- Limits how far a roller rocker can tip inside the support leg of a pallet truck.
- Datum: the rocker's pivot pin, with the leg's middle plane. "Behind" means toward the truck's body.
- The leg's two side bars are 90 mm apart. Their undersides are 20 mm below the pin's axis, and nothing may hang lower.
- The rocker has two tail plates, each 7.9 mm thick, centred 40.5 mm from the middle plane. At full tip their ends come down 109 mm behind the pin and must stop 13.65 mm below its axis.
- The nearer roller's tyre reaches 92 mm behind the pin.
- Worst load: one roller over a hole, the truck fully laden. Each tail then presses with 2.0 kN.
- Indoor, with dirt from the floor. 600 a year.

The tails must stop 13.65 mm below the pin and the leg ends at 20 mm, which leaves 6.35 mm. That is a stock flat bar, so the part is a 25.4 x 6.35 mm bar of S355 sawn to 90 mm and welded between the side bars. The only other work is a bevel at each end for the weld.

The bar begins 98 mm behind the pin, 6 mm clear of the tyre, and ends at 123 mm. The tails land at 109 mm, well inside both edges.

Each tail presses right beside a side bar, its middle only 4.5 mm from the weld. The bending is 2.0 kN x 4.5 mm = 9 N m on a section modulus of 171 mm3, about 53 MPa, so a thin bar is enough across the 90 mm gap.

Square ends would leave no room for that weld. A fillet on top would lie under the tails, which run 0.6 mm from the side bars, and would stop them too early; one beneath would hang below the leg. So the lower edge of each end has a 5 mm x 45 degree bevel, to be welded from below and ground flush, with no bead on top. A 5 mm throat over the bar's 25.4 mm has a section modulus of 106 mm3, so the same 9 N m gives about 85 MPa in the weld.

The part in CadQuery (millimetres):

```python
"""Rocker stop. The origin is the bar's middle, 110.7 behind the pin's axis and 16.8 below it.
x points behind, y down and z across the leg."""

import cadquery as cq

T6 = 6.35
LEG_GAP = 90
STOP_W = 25.4
WELD_BEVEL = 5  # welded from below and ground flush; no bead on top, where the tails land


def make_rocker_stop():
    return (
        cq.Workplane("XY")
        .box(STOP_W, T6, LEG_GAP)
        .faces(">Y")
        .edges("|X")
        .chamfer(WELD_BEVEL)  # the lower edge of each end
    )


result = make_rocker_stop()
```
